When an operator cranks a circuit breaker out of its cradle, the M12 lead screw is pulled toward the front plate. This washer takes that push between a steel collar on the screw and the plate.

Positions along the screw, from the cradle's front edge:

- Front plate, steel: rear face at 31.04 mm.
- Bush of the screw: fixed in the plate, 16.04 mm outside, and it ends at 34.0 mm. The collar must not rub on its end.
- Collar: 20 mm outside with 0.3 mm chamfers, front face at 34.3 mm. It must turn freely when unloaded.

The thrust comes from 8 Nm at the screw: 8 / (0.2 × 0.012) = 3.3 kN. The screw turns slowly by hand, about 11 turns per racking, greased, indoors at −5 to 40 °C.

Guide plates stand 16.3 mm to either side of the screw's axis. We need 3,000 a year.

Steel turns against steel here unless something softer lies between, so the washer is phosphor bronze. It is bored and parted off on a lathe.

Thickness is the dimension that matters. The bush stands 2.96 mm out of the plate. At 3 mm the washer is only 0.04 mm proud of it, which is less than the plate's sheet varies. The bush seats on the plate's front, so a plate 0.1 mm thin lets it stand 0.06 mm past the washer, and the collar then rubs on its end. The bush's designer is therefore asked to shorten the bush by 0.5 mm, to end at 33.5 mm; the washer is drawn 3 mm thick to suit, and is then 0.54 mm proud. Until the bush is shortened, the collar can still rub on its end, so the washer must not go into service with the longer bush. The gap from plate to collar is 3.26 mm, which leaves 0.26 mm for free turning.

The bore of 16.2 mm slips over the 16.04 mm bush, and the bush keeps the washer centred. The outside is 22 mm, 1 mm beyond the collar all round, so the collar is supported from the washer's bore out to its own chamfer. It clears the guide plates by 5.3 mm.

Inside its chamfer the collar bears between 16.2 and 19.4 mm diameter, on 89 mm². At 3.3 kN that is 37 MPa, acceptable for greased bronze turned slowly by hand.

The model, in build123d:

```python
"""Thrust washer. z runs along the screw, to the rear; z = 0 is the front plate's rear face, 31.04 mm from the cradle's front edge."""

import math
from build123d import *

def outline(*corners):
    """A polygon; a third number rounds that corner."""
    points = [c[:2] for c in corners]
    if sum(a[0] * b[1] - b[0] * a[1] for a, b in zip(points, points[1:] + points[:1])) < 0:
        points.reverse()
    with BuildSketch() as s:
        Polygon(*points, align=None)
        for radius in sorted({c[2] for c in corners if len(c) > 2 and c[2]}):
            wanted = [c[:2] for c in corners if c[2:] == (radius,)]
            fillet([v for v in s.vertices() if any(math.dist((v.X, v.Y), p) < 1e-5 for p in wanted)], radius)
    return s.sketch


def turn(start, *steps, bore=0, edge=0.3, axis="z"):
    """Revolves a stepped round: each step is a diameter and where it ends. Both ends are chamfered by edge, unless it is 0."""
    points, at = [], start
    for d, end in steps:
        points += [(d / 2, at), (d / 2, end)]
        at = end
    if edge:
        first, last = points[0][0], points[-1][0]
        points = [(first - edge, start), (first, start + edge), *points[1:-1], (last, at - edge), (last - edge, at)]
    plane, about = {"x": (Plane.YX, Axis.X), "y": (Plane.XY, Axis.Y), "z": (Plane.XZ, Axis.Z)}[axis]
    revolve((plane * outline((bore / 2, start), *points, (bore / 2, at))).face(), about)


outer = 22
bore = 16.2
length = 3
start = 0

with BuildPart() as p:
    turn(start, (outer, start + length), bore=bore, edge=0)

result = p.part
```
